A small servo needs a base that shuts its electronics room and holds the circuit board up; measure from the servo's underside (Z 0) and the case centre. The case ends at Z 1.7, 40.4 x 20 mm outside, with a rebate of 38.7 x 18.3 mm up to Z 2.6 that widens to 3.7 mm squares round four 2 mm screws at 35.6 x 15.2 mm, whose heads (3.8 mm across, 1.66 high) clamp this part and must not stand below Z 0. The board is 0.8 mm thick and 17.4 mm wide, with its corners cut out to 2.3 mm from the screws' axes; its underside lies at Z 2.4 with solder ends down to Z 2.0, and it is to be pressed against case ribs at X −12 and 3, outside Y ±7.8; at the −X end a 6.4 mm notch holds a grommet with a 7.6 mm inner flange down to Z 1.9, its neck supported at Z 2.5. Dust should stay out, and we build 100,000 a year.

The heads need 1.66 mm and the case ends at Z 1.7, so the corners are cut away below that level. The heads bear on eyes 0.9 mm thick inside the rebate and finish just above the underside.

The part is a shallow tray in 30% glass-filled nylon, moulded with a straight pull. Its floor is 1.1 mm thick, which leaves 0.9 mm under the solder ends. A spigot fits the rebate with 0.12 mm of play across.

Four pads rise to Z 2.5, directly under the case's ribs, and clamp the board there. Pads that ended at its underside, Z 2.4, would only touch a board of the nominal 0.8 mm, and one that is 10% thin would lie 0.08 mm loose. The further 0.1 mm presses on the nominal board and still squeezes the thin one by 0.02 mm; the cover bows slightly between its screws, and its spigot stays in the rebate. Between the screw eyes the rim stops 0.2 mm short of the board, so only the pads touch it.

At the lead's end the rim gives way to the grommet's flange, and a tongue rises to Z 2.5 to close the notch under its neck. The outside is 40 x 19.2 mm, slightly inside the case, so a small mismatch doesn't stand proud.

CAD program (CadQuery, mm):

```python
"""Bottom cover."""

import math
import cadquery as cq

DRAFT = 1
WALL = 1.1
INSIDE_R = 0.35
PLAY = 0.12
CASE_L, CASE_W, CORNER_R = 40.4, 20, 1.4
FOOT_Z = 1.7
LIP, EYE, REBATE_Z = 0.85, 3.7, 2.6  # round the bottom cover's spigot
SCREW_PITCH = (35.6, 15.2)
SCREW_HOLE = 2.2
POST_R = 1.9
NOTCH_W, NOTCH_H, LEAD_Z = 6.4, 2.6, 3.8  # for the grommet
BOARD_Z = 2.4
BOARD_W = 17.4
BOARD_GAP = 0.2
BOARD_SQUEEZE = 0.1  # of the pads on a nominal board, so that they still hold one that is 10% thin
LEDGE_XS, LEDGE_Y, LEDGE_T = (-12, 3), 7.8, 0.8  # the board lies between ribs of the case and pads of the bottom cover
BASE_L, BASE_W, BASE_RIM, BASE_EDGE_R, HEAD_ROOM_R = 40, 19.2, 0.9, 0.5, 2.1
FLANGE = 0.6
FLANGE_T = 0.9


def level(z):
    return cq.Workplane("XY", origin=(0, 0, z))


def lean(height, angle=DRAFT):
    """How far a drafted wall moves in over that height."""
    return abs(height) * math.tan(math.radians(angle))


SCREW_SPOTS = [(i * SCREW_PITCH[0] / 2, j * SCREW_PITCH[1] / 2) for i in (-1, 1) for j in (-1, 1)]
NOTCH_TOP = LEAD_Z + NOTCH_H / 2


def rounded_rect(length, width, radius):
    return cq.Sketch().rect(length, width).vertices().fillet(radius).reset()


def corners(radius):
    """The four corners of the case, each rounded about its screw."""
    size = 10
    dx, dy = (pitch + size - 2 * radius for pitch in SCREW_PITCH)
    return cq.Sketch().rarray(dx, dy, 2, 2).rect(size, size).reset().vertices().fillet(radius).reset()


def rebate_outline(gap):
    """Plan of the rebate for the bottom cover, with an eye round each screw, less a gap across."""
    return (
        rounded_rect(CASE_L - 2 * LIP - gap, CASE_W - 2 * LIP - gap, CORNER_R)
        .push(SCREW_SPOTS)
        .face(rounded_rect(EYE - gap, EYE - gap, CORNER_R))
        .reset()
        .clean()
    )


def notch_outline(x, gap, low, high):
    """The lead's notch in the end wall between two levels, less a gap at each side."""
    half = [NOTCH_W / 2 - gap + lean(NOTCH_TOP - z, 3) for z in (low, high)]
    return (
        cq.Workplane("YZ", origin=(x, 0, 0))
        .polyline([(-half[0], low), (half[0], low), (half[1], high), (-half[1], high)])
        .close()
    )


tray_depth = REBATE_Z - WALL
head_rooms = (
    level(WALL)
    .placeSketch(corners(HEAD_ROOM_R + 1 + lean(tray_depth)))
    .extrude(tray_depth, taper=DRAFT)
)
tray = (
    level(REBATE_Z)
    .placeSketch(rounded_rect(CASE_L - 2 * LIP - 2 * BASE_RIM, CASE_W - 2 * LIP - 2 * BASE_RIM, 0.5))
    .extrude(-tray_depth, taper=DRAFT)
    .cut(head_rooms)
    .faces("<Z")
    .edges()
    .fillet(INSIDE_R)
)

cover = (
    level(FOOT_Z)
    .placeSketch(rounded_rect(BASE_L, BASE_W, CORNER_R))
    .extrude(-FOOT_Z, taper=DRAFT)
    .faces("<Z")
    .edges()
    .fillet(BASE_EDGE_R)
    .cut(level(0).placeSketch(corners(HEAD_ROOM_R)).extrude(FOOT_Z, taper=DRAFT))
    .union(level(FOOT_Z).placeSketch(rebate_outline(PLAY)).extrude(REBATE_Z - FOOT_Z))
    .faces(">Z")
    .edges()
    .chamfer(0.1)
    .cut(tray)
    .cut(level(FOOT_Z).pushPoints(SCREW_SPOTS).circle(SCREW_HOLE / 2).extrude(REBATE_Z - FOOT_Z))
)

# Between the screws' eyes the rim stands clear of the board, and four pads press that on the case's ribs
clearance = cq.Sketch().rect(CASE_L, CASE_W).face(corners(POST_R + 0.1), mode="s")
cover = cover.cut(level(REBATE_Z).placeSketch(clearance).extrude(BOARD_Z - BOARD_GAP - REBATE_Z))
pad_height = BOARD_Z + BOARD_SQUEEZE - WALL
pads = (
    level(WALL)
    .pushPoints([(x, side * (LEDGE_Y + BOARD_W / 2) / 2) for x in LEDGE_XS for side in (-1, 1)])
    .rect(LEDGE_T + 2 * lean(pad_height), BOARD_W / 2 - LEDGE_Y + 0.4 + 2 * lean(pad_height))
    .extrude(pad_height, taper=DRAFT)
)
cover = cover.union(pads)

# The rim gives way to the grommet's flange, and a tongue shuts the lead's notch under its neck
cover = cover.cut(
    notch_outline(-CASE_L / 2, -FLANGE - 0.2, FOOT_Z, REBATE_Z).extrude(WALL + 2 * FLANGE_T)
).union(notch_outline(-BASE_L / 2, PLAY, FOOT_Z, LEAD_Z - NOTCH_H / 2).extrude(BASE_RIM))

result = cover
```
